We need the rearmost plate of a drone payload's frame. A boom tube passes through it, and the plate takes one half of the boom's couple: 2.6 kN in its own plane, up, down or sideways.

Measure from the tube's axis, x right, y up, in mm. The tube's spigot is 29.9 across and 2.8 long, with M4 threads at (±14, ±14). Side plates stand at x = ±112, with M4 clearance holes at y = −8 and 76 on both; a 5.7 × 3.2 slot lies 8.25 above and below each hole. A stiffening shelf lies along y = 98, with 14.2 × 3.2 slots at x = ±70. A brace takes M3 screws at (21, −65) and (21, −74). A circuit board's case, 117 × 69, sits behind, centred on (−30, 61), with M3 screws at x = −64 and 4, y = 33 and 89. Leads from the front must reach both its ends.

Make 30 a year, for damp air.

This is a plane-stress job, so I use a flat 3 mm plate of 7075-T6, routed and anodised. The seat bears at 2,600/(30 × 2.8) = 31 MPa.

Arms run from the seat to four joints, two on each side plate. Every joint has two 5.5 mm tabs for shear, and a T-slot with a captive M4 lock nut to pull it home. Two 14 mm tabs on the top edge locate the shelf.

A large opening to the right of the board lets the leads through to that end. On the left, the outer edge is drawn in between the two joints, so leads pass there to the other end. Smaller windows take out weight elsewhere. A narrow tongue runs down to y = −80 for the brace's two screws. The slots' inner corners are rounded for a 2 mm cutter.

The model, in CadQuery:

```python
"""Rear plate. Takes its half of the boom's couple to four joints in the side plates."""

import cadquery as cq

PLATE = 3
RELIEF_R, RELIEF_IN = 1.1, 0.7  # corner reliefs for a 2 mm router bit
CLEAR = {2: 2.3, 2.2: 2.5, 3: 3.3, 4: 4.3}
SIDE_X = 112
SIDE_TOP = 98
TAB_AT, TAB_W, NUT_SEAT, NUT_POCKET, SCREW_SLOT = 8.25, 5.5, 4, (6, 7.3), 13.5  # tab, slot and captive nut joints of the plates
JOINT_HIGH, JOINT_LOW = 76, -8
TIE_TAB_X, TIE_TAB = 70, 14
FLANGE_SCREW = 4
FLANGE_SCREW_AT = 14
REGISTER_D = 30
BRACE_SCREWS = [(21, -65), (21, -74)]
BOARD_AT = (-30, 61)
BOARD_SIZE = (100, 64)
BOARD_HOLE_IN = (16, 4)
BOARD_HOLES = [(i * (BOARD_SIZE[0] / 2 - BOARD_HOLE_IN[0]), j * (BOARD_SIZE[1] / 2 - BOARD_HOLE_IN[1])) for i in (-1, 1) for j in (-1, 1)]


def outline(corners, radius):
    """A polygon with round corners; a corner's third number is a radius of its own."""
    body = cq.Workplane().polyline([c[:2] for c in corners]).close().extrude(PLATE)
    for x, y, *own in corners:
        if r := own[0] if own else radius:
            body = body.edges(cq.selectors.NearestToPointSelector((x, y, PLATE / 2))).fillet(r)
    return body


def tab(place, width):
    """A tab that stands out toward +X from an edge along Y."""
    return cq.Workplane(cq.Plane(place)).moveTo(PLATE / 2 - 0.5, 0).rect(PLATE + 1, width).extrude(PLATE)


def tab_reliefs(place, width):
    points = [(RELIEF_IN, s * (width / 2 + RELIEF_IN)) for s in (-1, 1)]
    return cq.Workplane(cq.Plane(place)).pushPoints(points).circle(RELIEF_R).extrude(PLATE)


def with_tabs(plate, places, width):
    for place in places:
        plate = plate.union(tab(place, width)).cut(tab_reliefs(place, width))
    return plate


def with_joints(plate, places):
    """Two tabs and a T-slot for an M4 screw and lock nut, at each place on the plate's edge."""
    plate = with_tabs(plate, [p * cq.Location((0, s * TAB_AT, 0)) for p in places for s in (-1, 1)], TAB_W)
    for place in places:
        plane = cq.Plane(place)
        screw = cq.Workplane(plane).slot2D(2 * SCREW_SLOT, CLEAR[4]).extrude(PLATE)
        nut = cq.Workplane(plane).moveTo(-NUT_SEAT - NUT_POCKET[0] / 2, 0).rect(*NUT_POCKET).extrude(PLATE).edges("|Z").fillet(RELIEF_R)
        seat = cq.Workplane(plane).moveTo(-NUT_SEAT - RELIEF_R, 0).slot2D(NUT_POCKET[1] + 2 * RELIEF_R, 2 * RELIEF_R, 90).extrude(PLATE)
        plate = plate.cut(screw).cut(nut).cut(seat)
    return plate


def coupling_holes():
    """The seat for the tube's spigot, and clearance holes for the four M4 screws round it."""
    return cq.Workplane().circle(REGISTER_D / 2).pushPoints(FLANGE_SCREWS).circle(CLEAR[FLANGE_SCREW] / 2).extrude(PLATE)


def edge(side, y):
    """A place on the right (1) or left (-1) edge of a plate that spans the frame."""
    return cq.Location((side * SIDE_X, y, 0), (0, 0, 1), 90 - side * 90)


REAR_JOINTS = [(side, y) for side in (-1, 1) for y in (JOINT_LOW, JOINT_HIGH)]
FLANGE_SCREWS = [(i * FLANGE_SCREW_AT, j * FLANGE_SCREW_AT) for i in (-1, 1) for j in (-1, 1)]

left_arm = [(-92, JOINT_LOW + 15), (-SIDE_X, JOINT_LOW + 15, 0), (-SIDE_X, JOINT_LOW - 15, 0), (-96, JOINT_LOW - 15), (-42, 5), (-29, 0)]
corners = [(-SIDE_X, SIDE_TOP, 0), (-SIDE_X, 55, 0), (-103, 52), (-89, 33), (-83, 17), *left_arm, (-24, -21), (9, -48), (12, -80), (28, -80), (28, -60, 2), (32, -56, 2), (32, -23), (SIDE_X, -23, 0),
           (SIDE_X, 7, 0), (92, 7), (92, 30), (97, 57), (SIDE_X, 59, 0), (SIDE_X, SIDE_TOP, 0)]
windows = [[(-70, 39), (-56, 39), (-50, 28), (-24, 28), (-16, 39), (-16, 91), (-56, 91), (-58, 83), (-70, 60)], [(-6, 40), (12, 40), (12, 83), (-6, 83)], [(-4, -25), (24, -25), (24, -52), (17, -42)],
           [(-84, -9), (-46, 13), (-52, 20), (-75, 24), (-73, 12)]]

blank = with_joints(outline(corners, 4), [edge(*j) for j in REAR_JOINTS])
plate = with_tabs(blank, [cq.Location((s * TIE_TAB_X, SIDE_TOP, 0), (0, 0, 1), 90) for s in (-1, 1)], TIE_TAB)
plate = plate.cut(outline([(22, 26), (22, 90), (90, 90), (90, 58), (84, 30), (84, -8), (32, -8)], 4))
for window in windows:
    plate = plate.cut(outline(window, 3))
plate = plate.cut(coupling_holes())
screws = [*BRACE_SCREWS, *[(BOARD_AT[0] + x, BOARD_AT[1] + y) for x, y in BOARD_HOLES]]
plate = plate.cut(cq.Workplane().pushPoints(screws).circle(CLEAR[3] / 2).extrude(PLATE))

result = plate
```
